Pupils push a battery into a quadcopter from the tail, without seeing its front end. Something on the floor plate has to guide that end and stop it in the right place, because the battery's position balances the craft.

Let y = 0 be where the battery's front face must stop, with the tail toward +y. The battery is 34 mm wide and 24 mm high, weighs 190 g, and has edges rounded to 2 mm. It rides 1 mm above the plate. It is a soft pouch pack, so no hard corners may touch it. A bump presses it forward with five times its weight, about 9 N.

There are neighbours: a power module from x = 24.5, a radio receiver from x = −25, and screw heads that begin at y = −9. The floor is flat laminate with live copper under its lacquer. 1,000 a year.

A soft pack and live copper both ask for rubber. I cut the fork from self-adhesive neoprene sheet on a steel-rule die, which is cheap at this volume and needs no holes in the plate.

The sheet is 6 mm thick, so it reaches 5 mm up the battery's front, past the 2 mm rounding. A bar 7 mm deep forms the stop. Two prongs run 12 mm back along the sides, 34.6 mm apart, which leaves 0.3 mm a side. Over their last 6 mm they open by 2 mm each, and so catch a battery that comes in off-centre.

The prongs are 6 mm wide, as wide as the sheet is thick, and taper only toward their tips. All corners are rounded to 1 mm. The whole is 46.6 mm wide and fits between module and receiver.

About 450 mm² stick to the plate, so 9 N loads the adhesive with only 0.02 MPa.

The part in build123d (millimetres):

```python
"""Battery fork."""

from build123d import *

BATTERY_W = 34
FORK_T, FORK_BAR, FORK_REACH, FORK_LEAD, FORK_R = 6, 7, 12, 2, 1  # guides and stops the battery's nose


def rounded(points, radius):
    with BuildSketch(mode=Mode.PRIVATE) as outline:
        with BuildLine():
            Polyline(*points, close=True)
        make_face()
        fillet(outline.vertices(), radius)
    return outline.sketch


def fork_corners():
    """y = 0 lies at the battery's nose; the prongs open toward the tail."""
    inner = BATTERY_W / 2 + 0.3
    half = [(inner, 0), (inner, FORK_REACH - 3 * FORK_LEAD), (inner + FORK_LEAD, FORK_REACH), (inner + FORK_T, FORK_REACH), (inner + FORK_T, -FORK_BAR)]
    return [*[(-x, y) for x, y in half], *half[::-1]]


with BuildPart() as fork:
    extrude(rounded(fork_corners(), FORK_R), FORK_T, dir=(0, 0, 1))

result = fork.part
```
